A robot near a fire wets itself from a small spray head on its monitor. Six jets leave the head upward, and this part turns them into a sheet that falls round the robot.

Interfaces, from the head's flat top:
- top face 50 mm across, with an M6 thread 10 deep in its middle;
- six jets of 4 mm on a 15 mm circle round it.

Demands:
- spread the water all round, nearly level, and let some pass above the part itself;
- water at up to 1.6 MPa, about 240 N of upward push in all;
- heat, spray and dirty water;
- removable for cleaning the jets.

Number: 120 a year.

The water must leave evenly all round, so the part is round: a mushroom turned from 6061 bar in one piece with its M6 stud, then hard anodised against dirty water.

A 10 mm hub, 3 mm high, sets the gap over the head. The jets' inner edges lie 5.5 mm from the axis, so they pass the hub by 0.5 mm and strike the disc. Its underside rises 4 mm over 26, about 9°, which throws the sheet slightly upward before it falls.

The disc is 62 mm across and overhangs the head by 6 mm all round. Six 5 mm holes on a 48 mm circle let part of the water through to wet the top.

The push of 240 N falls on the stud's 4.6 mm neck: 240 / 16.6 mm² = 14 MPa. The stud is 8 mm long, and the thread is 10 deep, so the hub seats first.

The model, in CadQuery:

```python
"""Spray deflector."""

import cadquery as cq

# half the section, by (radius, z)
section = [
    (0, -8), (3, -8), (3, -2), (2.3, -2), (2.3, 0),
    (5, 0), (5, 3), (31, 7), (31, 16), (0, 16),
]

result = (
    cq.Workplane("XZ")
    .polyline(section)
    .close()
    .revolve(360, (0, 0, 0), (0, 1, 0))
    .faces("<Z").edges().chamfer(0.7)
    .faces(">Z").edges().chamfer(1.5)
    .faces(">Z").workplane(origin=(0, 0, 16))
    .polarArray(48 / 2, 0, 360, 6)
    .hole(5)
)
```
